- One of four equal pieces that together cover a small soft gripper's bag and keep sharp edges off it.
- Datum: top face of the hub's ring, on the axis. The bag hangs below.
- Bag: silicone, 52 mm outside, straight down to 57.5 mm below the datum, then a half-round tip that ends at 83.5 mm. Its upper edge lies 2.2 mm below the datum.
- Ring: a groove 48 mm across its floor and 4.5 mm high starts 1.5 mm below the datum. The bag's bead sits in it, and the cover has to be held there too.
- A collar squeezes cover and bag onto the ring.
- The bag must stay limp enough to fold round small objects, broken metal included.
- 20 a year.

Sharp edges call for something that resists cutting yet folds with the bag. A cut-resistant knit 0.5 mm thick does both, where a thicker rubber wall would only be stiffer. It doesn't have to be airtight, as the silicone is.

Flat cloth won't lie on a round tip, so each piece is a quarter of the bag with a dart down its middle. Once four are sewn together, the fullness is taken up at eight lines round the tip instead of four. The dart is 3.5 mm wide and runs from 49 to 81 mm below the ring's top, across the start of the curve and on to about 13 mm from the tip, measured along the cloth. The seam allowances stand only 0.4 mm proud.

At the top the hem turns inward over the bag's bead and into the ring's groove, stopping 0.2 mm short of its floor. The collar then holds the cloth by a hooked edge as well as by friction.

The part in build123d (millimetres):

```python
"""Small skin. The ring's top face, the brief's datum, is at z = -13; the bag hangs toward -z."""

import math
from types import SimpleNamespace
from build123d import *

PLAY = 0.2  # of the hem in the ring's groove, above it and at the floor
PROFILE = 20
HALF = PROFILE / 2
KEY_DEPTH = 1
TABLE_Z = 45.5
TABLE_T = 7.5
TABLE_TOP = TABLE_Z + TABLE_T
SADDLE_T = 9
SADDLE_SEAT = TABLE_TOP + SADDLE_T - KEY_DEPTH
GRIPPER_X = 88
RAM_D = 28
RAM_FRONT = -HALF - 2 * SADDLE_SEAT - RAM_D
GRIPPER_Z, WRIST_REACH = 314, 32
SKIN_T = 0.5
LINER_T = 1
BELLY_R = 200
BAG_WALL = SKIN_T + LINER_T
GORES, SEAM_H, DOT_H, DOT_R, DOT_ROW, DOT_ANGLE, DOT_TOP, DOT_ROWS = 4, 0.4, 0.45, 3, 8.5, 18, -48, 15
SQUEEZE = 0.2
PILOT_L = 1.5
RING_HEAD = 1.5
BEAD_GROOVE = 1
LARGE = SimpleNamespace(
    bag_d=100, length=182.5, belly=2.5, collar_t=2, collar_h=31, seam_w=7, seam_top=-33, seam_turn=8, dart=59, dart_w=2, dart_zs=(-124, -154),
    slit=90, clamp_zs=(-8, -24), inner_d=80, neck_d=60, flange_d=66.8, seat_d=70, lid_t=20, bolt_r=45, bolts=range(0, 360, 60), bolt_l=25,
    fill=200, fill_r=42, fill_m=10, filter_d=6, seal_bore=4, seal_cord=1.5, seal_seat=1.15,
    air=15, air_r=24, vacuum=35, port_m=5, port_tap=4.5, port_face_d=8, way_d=3, tube_d=6,
)
SMALL = SimpleNamespace(
    bag_d=50, length=97, belly=0, collar_t=2.5, collar_h=23, seam_w=3.5, seam_top=-62, seam_turn=45, dart=45, dart_w=3.5, dart_zs=(-62, -94),
    slit=115, clamp_zs=(-14,), inner_d=34, neck_d=24, flange_d=28.4, seat_d=30.4, lid_t=13, bolt_r=19.6, bolts=range(45, 360, 90), bolt_l=20,
    fill=270, fill_r=19.6, fill_m=6, filter_d=4.5, seal_bore=3, seal_cord=1, seal_seat=0.75,
    air=152, air_r=9, vacuum=180, port_m=3, port_tap=3.8, port_face_d=6, way_d=2, tube_d=4,
)
for g in (LARGE, SMALL):
    g.hub_d = g.bag_d + 2 * (BAG_WALL - SQUEEZE)
    g.collar_d, g.notch_w = g.hub_d + 2 * g.collar_t, g.port_face_d + 1
    g.port_z, g.ring_z = -g.lid_t / 2, -g.lid_t
    g.port_r, g.pilot_z, g.bag_top = g.hub_d / 2 - 0.5, g.ring_z - PILOT_L, g.ring_z - RING_HEAD - PLAY - SKIN_T
    g.seal_d, g.hem_r = g.seal_bore + 2 * g.seal_cord + PLAY, g.bag_d / 2 - BEAD_GROOVE + PLAY
    g.tip_z = g.bag_d / 2 + BAG_WALL - g.length
SMALL_X, SMALL_Y, SMALL_Z = -44, -24, 205
GRIPPER_Y = RAM_FRONT + WRIST_REACH
Z = Vector(0, 0, 1)


def at(origin, out=Z, along=None):
    """A place whose z points out of a face."""
    return Plane(origin=origin, x_dir=along, z_dir=out).location


def polar(r, angle, z=0):
    return Vector(r * math.cos(math.radians(angle)), r * math.sin(math.radians(angle)), z)


def radial(r, angle, z):
    return at(polar(r, angle, z), polar(1, angle))


def bag_line(g, offset, top, belly=True):
    """A meridian, offset from the inside of the silicone bag: down the waist, over the belly if there is one, and round the tip."""
    r = g.bag_d / 2 + offset
    with BuildLine() as line:
        if g.belly and belly:
            swell = math.acos(1 - g.belly / (2 * BELLY_R))
            tuck = math.acos(1 - g.belly / (BELLY_R - g.bag_d / 2))
            centre = Vector(g.bag_d / 2 + g.belly - BELLY_R, g.tip_z + (BELLY_R - g.bag_d / 2) * math.sin(tuck))
            last = Line((r, top), (r, centre.Y + 2 * BELLY_R * math.sin(swell)))
            for angle in (swell, -tuck):
                last = TangentArc(last @ 1, centre + polar(BELLY_R + offset, math.degrees(angle)), tangent=last % 1)
        else:
            last = Line((r, top), (r, g.tip_z))
        TangentArc(last @ 1, (0, g.tip_z - r), tangent=last % 1)
    return line.wire()


def bag_section(g, offset, top, belly=True):
    r = g.bag_d / 2 + offset
    with BuildSketch(Plane.XZ) as sketch:
        with BuildLine():
            add(bag_line(g, offset, top, belly))
            Polyline((0, g.tip_z - r), (0, top), (r, top))
        make_face()
    return sketch.sketch


def bag(g, offset, top, arc=360):
    with BuildPart() as solid:
        revolve(bag_section(g, offset, top), Axis.Z, arc)
    return solid.part


def dot_places(g):
    """Staggered rows of grip dots between a gore's seams."""
    line, places = bag_line(g, BAG_WALL + DOT_H - DOT_R, DOT_TOP), []
    for row in range(DOT_ROWS):
        spot = line @ (row * DOT_ROW / line.length)
        places += [radial(spot.X, a, spot.Y) * Rot(0, 90, 0) for a in range(DOT_ANGLE // (1 + row % 2), 360 // GORES, DOT_ANGLE)]
    return places


def gore_form(g, wall=0):
    """A gore's outside, or with its wall its inside: a quarter of the bag, with a seam allowance along each edge, a dart and, on the large gripper only, grip dots."""
    (dart_top, dart_bottom), offset, corner = g.dart_zs, BAG_WALL - wall, (Align.MIN, Align.MIN, Align.MAX)
    with BuildPart() as ribs:
        Box(g.bag_d, g.seam_w / 2 - wall, 2 * g.length, align=corner)
        Box(g.seam_w / 2 - wall, g.bag_d, 2 * g.length, align=corner)
        with Locations(Pos(0, 0, dart_top - wall) * Rot(0, 0, g.dart)):
            Box(g.bag_d, g.dart_w - 2 * wall, dart_top - dart_bottom - 2 * wall, align=(Align.MIN, Align.CENTER, Align.MAX))
        add(bag(g, offset + SEAM_H, g.seam_top - wall, 360 / GORES), mode=Mode.INTERSECT)
    with BuildPart() as form:
        add(bag(g, offset, g.bag_top, 360 / GORES))
        add(ribs.part)
        if g is LARGE:
            with Locations(*dot_places(g)):
                Sphere(DOT_R - wall)
    return form.part


LARGE.place, SMALL.place = Pos(GRIPPER_X, GRIPPER_Y, GRIPPER_Z), Pos(SMALL_X, SMALL_Y, SMALL_Z)
g = SMALL

with BuildPart() as gore:
    add(gore_form(g))
    add(gore_form(g, SKIN_T), mode=Mode.SUBTRACT)
    with BuildSketch(Plane.XZ):
        with Locations((g.hem_r, g.bag_top)):
            Rectangle(g.bag_d / 2 + BAG_WALL - g.hem_r, SKIN_T, align=Align.MIN)
    revolve(axis=Axis.Z, revolution_arc=360 / GORES)

result = gore.part
```
